This part forms the floor and the end walls of a tracked outdoor robot's hull, between two side plates 392 mm apart. With y rearward from the hull's datum and z up from the ground, it meets the deck's rim in front at y −435, z 355, and behind at y 348, z 358. Its front wall carries a bumper on M5 screws at z 305, 150 mm apart; the bumper's lead passes through an 8 mm hole at the same height, 110 mm left of the middle. Its rear wall at y 500 holds a charging box at four M5 points, ±135 mm from the middle at z 250 and 290, each pulling up to 390 N; three M16 cable glands pass at z 276, in the middle and 40 and 80 mm to the right of it.

A 13 kg battery lies inside. A hand must reach the fuses through at least 280 × 100 mm at the front, and two 22 mm controls and one of 16 mm must be reachable from above, ahead of the box. The robot noses over kerbs in rain, so nothing may hang below z 100; 120 are needed a year.

Floor and ends can be one strip, which leaves no seam across the wet underside. I laser-cut it from 3 mm 5052-H32, which folds and welds well, and give it four bends of 3 mm inside radius. Its long edges are then welded to the side plates, and the whole is powder coated.

The floor lies at z 106. The nose leans forward 27° from upright, so a kerb edge slides under instead of stopping the hull. This slope also holds the 300 × 110 mm fuse opening, with 15 mm corners and eight 5.4 mm holes for blind M4 clinch nuts. At the tail a slope of 20° from level sheds rain and turns the three controls up towards the hand.

The box's four points are 6.4 mm holes for blind M5 clinch nuts: 3 mm sheet is too thin for a good thread, and a blind nut doesn't leak.

The part in OpenSCAD (millimetres):

```openscad
// Belly.

$fn = 96;

CLEAR_5 = 5.5;
CLEAR_16 = 16.5;
CLEAR_22 = 22.5;
CLINCH_4 = 5.4;  // blind clinch nuts: shank
CLINCH_5 = 6.4;
HULL_HALF = 200;
SIDE_T = 4;
BELLY_T = 3;
HULL_IN = HULL_HALF - SIDE_T;
HULL_FRONT = -435;
HULL_REAR = 500;
HULL_FLOOR = 106;
HULL_TOP = 355;
NOSE_TOP = [HULL_FRONT, 285];
NOSE_FOOT = [-345, HULL_FLOOR];
TAIL_LOW = [HULL_REAR, 305];
TAIL_TOP = [349, 361];
BELLY_PROFILE = [[HULL_FRONT, HULL_TOP], NOSE_TOP, NOSE_FOOT, [HULL_REAR, HULL_FLOOR], TAIL_LOW, TAIL_TOP];
NOSE_L = norm(NOSE_TOP - NOSE_FOOT);
NOSE_SCREWS = [for (x = [-174, -58, 58, 174], s = [20, NOSE_L - 20]) [x, s]];
HATCH_W = 300;
HATCH_H = 110;
HATCH_R = 15;
STOP_AT = [0, 115];
SWITCH_AT = [-105, 105];
RESET_AT = [-50, 45];
BUMPER_Z = 305;
BUMPER_SCREWS = [-150, 0, 150];
BUMPER_LEAD = 110;
BOX_BAR_X = 135;
BOX_MOUNT_Z = [250, 290];
BOX_LEADS = [[0, 276], [-40, 276], [-80, 276]];  // charger, range, rear
BOX_MOUNTS = [for (s = [-1, 1], z = BOX_MOUNT_Z) [s * BOX_BAR_X, z]];
BEND_STEPS = 16;
eps = 0.1;

function heading(a, b) = atan2(b[1] - a[1], b[0] - a[0]);
function polar(r, a) = r * [cos(a), sin(a)];
function reversed(list) = [for (i = [len(list) - 1 : -1 : 0]) list[i]];

// One face of a sheet, depth to the left of the line; all bends turn left about centres r from the line.
function sheet_face(line, depth, r) =
    let (n = len(line))
    concat(
        [line[0] + polar(depth, heading(line[0], line[1]) + 90)],
        [for (k = [1 : n - 2])
            let (
                a = heading(line[k - 1], line[k]),
                b = heading(line[k], line[k + 1]),
                centre = line[k] + polar(r / cos((b - a) / 2), (a + b) / 2 + 90)
            )
            for (i = [0 : BEND_STEPS])
                centre + polar(r - depth, a - 90 + (b - a) * i / BEND_STEPS)],
        [line[n - 1] + polar(depth, heading(line[n - 2], line[n - 1]) + 90)]
    );

// The section of a sheet that lies left of the line, with inside radius r.
module bent(line, t, r) {
    polygon(concat(sheet_face(line, 0, r + t), reversed(sheet_face(line, t, r + t))));
}

// The sloping face through two profile points: x across the hull, y from a to b.
module on_slope(a, b) {
    translate([0, a[0], a[1]])
        rotate([heading(a, b), 0, 0])
            children();
}

// The upright face at y: x across the hull, y up.
module on_y(y) {
    translate([0, y, 0])
        rotate([90, 0, 0])
            children();
}

// Cuts an outline through the sheet.
module through() {
    linear_extrude(2 * (BELLY_T + eps), center = true)
        children();
}

module drill(d, points) {
    for (p = points)
        translate(p)
            cylinder(d = d, h = 2 * (BELLY_T + eps), center = true);
}

difference() {
    rotate([90, 0, 90])
        linear_extrude(2 * HULL_IN, center = true, convexity = 6)
            bent(BELLY_PROFILE, BELLY_T, BELLY_T);

    on_slope(NOSE_FOOT, NOSE_TOP) {
        translate([0, NOSE_L / 2])
            through()
                offset(r = HATCH_R)
                    square([HATCH_W - 2 * HATCH_R, HATCH_H - 2 * HATCH_R], center = true);
        drill(CLINCH_4, NOSE_SCREWS);
    }

    on_slope(TAIL_LOW, TAIL_TOP) {
        drill(CLEAR_22, [STOP_AT, SWITCH_AT]);
        drill(CLEAR_16, [RESET_AT]);
    }

    on_y(HULL_FRONT) {
        drill(CLEAR_5, [for (x = BUMPER_SCREWS) [x, BUMPER_Z]]);
        drill(8, [[BUMPER_LEAD, BUMPER_Z]]);
    }

    on_y(HULL_REAR) {
        drill(CLINCH_5, BOX_MOUNTS);
        drill(CLEAR_16, BOX_LEADS);
    }
}
```
